Twelve conveyor rollers are linked by chains at one end. Sacks ride just beside them, and a robot's gripper fingers swing in over them. The chains need a cover on top.

Datum: x = 0 is the inner face of the conveyor's side plate, inward negative; heights from the floor; y from the first roller's axis.
- Rollers every 127 mm, the last at y = 1,397. Their tops are at 587.5 mm, their ends at x = -54.
- Chains lie between x = -48.5 and -7.5, with their tops at 580.4 mm.
- Roller shafts of 20 mm pass through the side plate at 550 mm.
- Over each shaft, at 595 mm, the end of an M10 bearing bolt stands 3 mm out of the side plate's inner face.
- The sacks' side guide hangs on two stays that reach over the chains at 649 mm, at y = 825.5 and 1,206.5.
- The fingers come down to 594 mm over the chains.
- M6 screws pass through the side plate at 440 mm height, y = 317.5, 1,079.5 and 1,333.5.
- 120 a year.

Between the chains' tops and the rollers' tops there are 7 mm. The guard's top goes at 585 mm, so a sack rides on the rollers and not on the guard, and the fingers pass 9 mm above it.

That calls for thin sheet. With 1.5 mm S235 the underside clears the chains by 3 mm; 3 mm sheet would halve that.

The section is one bend: a top 49 mm wide over the chains, and a 20 mm lip against the side plate. The lip ends at 565 mm, 5 mm above the roller shafts. From it three tabs, 60 mm wide, reach down between the shafts to the screws.

The guard is 1,477 mm long and covers the end sprockets by 40 mm past their axes. Lip and tabs are one flat face, so it is laser-cut in one piece and folded once.

It doesn't lift straight out: the lip would catch under the bolt ends, and the side guide's stays leave only 64 mm above the guard. With the side guide, its stays and the guard's screws off, the guard shifts 3.5 mm inward, which leaves 1.5 mm to the rollers' ends, and then lifts out upwards.

CAD program (FreeCAD, mm):

```python
"""Chain guard."""

import math
import FreeCAD as App
import Part
from FreeCAD import Vector

X, Y = Vector(1, 0, 0), Vector(0, 1, 0)
CLEAR = {5: 5.5, 6: 6.6, 8: 9, 10: 11, 12: 13.5, 16: 18}
MAST_Y = 2440
CONVEYOR_X = (665, 1545)
SKIN_T = 3
ROLLERS = 12
ROLLER_PITCH = 127
ROLLER_Y = [MAST_Y + (k - 2) * ROLLER_PITCH for k in range(ROLLERS)]
COMB_T = 10
GUARD_X, GUARD_Y, GUARD_TOP, GUARD_LIP, GUARD_T = 1483, (2146, 3623), 585, 20, 1.5  # over the chains, just under the rollers' tops
STAY_W = 30
STAY_SCREWS = (410, 440)
EYE_Y = tuple(ROLLER_Y[k] + ROLLER_PITCH / 2 for k in (2, 8))
GUARD_TAB_Y = (*EYE_Y, ROLLER_Y[10] + ROLLER_PITCH / 2)

GUARD_BACK = CONVEYOR_X[1] - SKIN_T - COMB_T


def folded_section(x0, z0, z1, t, r, y):
    """The section of bent sheet, t thick with inside radius r: level from x0 to the bend at x = 0, then down from z1 to z0."""
    c = r + t  # the bend's outside radius
    s = math.sqrt(0.5)

    def at(x, z):
        return Vector(x, y, z)

    def bend(radius, start, end):
        return Part.Arc(start, at(-c + radius * s, z1 - c + radius * s), end).toShape()

    outer = [at(x0, z1), at(-c, z1), at(0, z1 - c), at(0, z0)]
    inner = [at(-t, z0), at(-t, z1 - c), at(-c, z1 - t), at(x0, z1 - t)]
    edges = [
        Part.makeLine(outer[0], outer[1]),
        bend(c, outer[1], outer[2]),
        Part.makeLine(outer[2], outer[3]),
        Part.makeLine(outer[3], inner[0]),
        Part.makeLine(inner[0], inner[1]),
        bend(r, inner[1], inner[2]),
        Part.makeLine(inner[2], inner[3]),
        Part.makeLine(inner[3], outer[0]),
    ]
    return Part.Face(Part.Wire(edges))


def make_chain_guard():
    """Its back, x = 0, lies on the side plate's inner face; three tabs reach down between the rollers' shafts.
    Heights are from the floor; the first roller's axis is at y = 2186."""
    t, foot = GUARD_T, STAY_SCREWS[1] - 12
    lip = GUARD_TOP - GUARD_LIP
    section = folded_section(GUARD_X - GUARD_BACK, lip, GUARD_TOP, t, t, GUARD_Y[0])
    guard = section.extrude(Y * (GUARD_Y[1] - GUARD_Y[0]))
    tabs = [Part.makeBox(t, 2 * STAY_W, lip - foot, Vector(-t, y - STAY_W, foot)) for y in GUARD_TAB_Y]
    guard = guard.multiFuse(tabs).removeSplitter()
    holes = [Part.makeCylinder(CLEAR[6] / 2, t + 2, Vector(-t - 1, y, STAY_SCREWS[1]), X) for y in GUARD_TAB_Y]
    return guard.cut(holes)


result = make_chain_guard()
Part.show(result)
```
